Each toy mouse has two ears that a cat bites and that the toy itself rolls over. This part is the ear's outer layer. Two a toy make 200,000 a year, and one shape should serve both sides.

Datum in mm: the plane of the ear's open rim, with depth measured into the ear.

- Lining: a soft cup sewn inside, about 17 wide and 19 tall at the rim and 11 deep. It stands 0.8 out of the rim.
- Head's coat: plush 4.3 thick with a round hole of 13. The hole faces 45° upward. The lower back of the ear passes into it and is sewn round; the tip of the closed end lies on the coat, beyond the hole.
- The opening looks outward, 55° from straight ahead.
- Pull: 50 N on the ear, taken by that seam.
- The ear must fold flat under a toy of about 90 g and spring back, many times an hour.
- Nothing hard or sharp.

An ear that is rolled over at every turn must have nothing in it to break, so it is a hood of plush with no wire or stiffener. The cloth is 1.2 mm thick. With the lining that makes 2.4 mm, which folds under the toy's weight; how well it springs back is to be tested.

The plush is stretched and set over a pad with the lining's outer shape, so the two layers nest without a gap and can be sewn at the rim. Outside, the hood is about 20 mm wide and 22 mm tall at the rim.

It is about 12 mm deep and closed at the back. The lower part of that rounded floor bulges through the 13 mm hole in the head's coat, which gives the stitches cloth to hold all round: 41 mm of seam, or 1.2 N/mm at 50 N.

The hood is symmetrical from left to right, so one form makes both ears.

The model, in CadQuery:

```python
"""Ear. A hood whose rim lies on z = 0; its floor bulges through the head's plush, down to the backing."""

import math
import cadquery as cq

EAR_LOCKS = ((11, 300, 0.1), (16, -400, 0.1))
EAR_PAD = dict(half=7.4, top=9.6, bottom=-8.2, length=12, tip=3.5, taper=0.2, fullness=(2.2, 1.3, 1.3))  # the lining is shaped on it
EAR_PAD_BASE = -2
EAR_FUR = 1.2
EAR_LINING = 1.2
FAR = 100


def sin(degrees):
    return math.sin(math.radians(degrees))


def cos(degrees):
    return math.cos(math.radians(degrees))


def egg(half, top, bottom, length, tip, taper, fullness, base=0):
    """The surface of an egg: t runs from its base (0) to its tip (1), the angle round it."""

    def point(t, angle):
        u = sin(90 * t)
        side, above, below = ((1 - u**n) ** (1 / n) for n in fullness)
        y0, y1 = tip + (bottom - tip) * below, tip + (top - tip) * above
        return cq.Vector(half * side * cos(angle) * (1 - taper * sin(angle)), (y0 + y1) / 2 + (y1 - y0) / 2 * sin(angle), base + length * u)

    return point


ear = egg(**EAR_PAD, base=EAR_PAD_BASE)


def form(point, out=0, locks=(), rows=16):
    """The solid that stands out from a surface, lofted through rings. The waves of the locks beat against each other, so that the pile lies in staggered tufts."""
    half, rings = 2 * max([count for count, _, _ in locks], default=10), []
    for i in range(rows + 1):
        t, ring = 0.97 * i / rows, []
        for j in range(2 * half):
            angle = 180 * j / half - 90
            p = point(t, angle)
            across, along = point(t, angle + 0.01) - p, point(t + 1e-4, angle) - p
            tuft = sum(high * sin(count * (angle + 40) + drift * t) for count, drift, high in locks) * (1 - (i / rows) ** 4) ** 2
            ring.append(p + across.cross(along).normalized() * (out + tuft))
        if i in (0, rows):
            ring = [cq.Vector(p.x, p.y, ring[0].z if i else point(0, 0).z) for p in ring]
        sides = (ring[:half + 1], ring[half:] + ring[:1])
        rings.append(cq.Wire.assembleEdges([cq.Edge.makeSpline(side, parameters=list(range(half + 1))) for side in sides]))
    return cq.Solid.makeLoft(rings)


hood = (
    cq.Workplane(obj=form(ear, EAR_LINING + EAR_FUR, EAR_LOCKS))
    .intersect(cq.Workplane("XY").box(2 * FAR, 2 * FAR, FAR, centered=(True, True, False)))
    .cut(cq.Workplane(obj=form(ear, EAR_LINING)))
)

result = hood
```
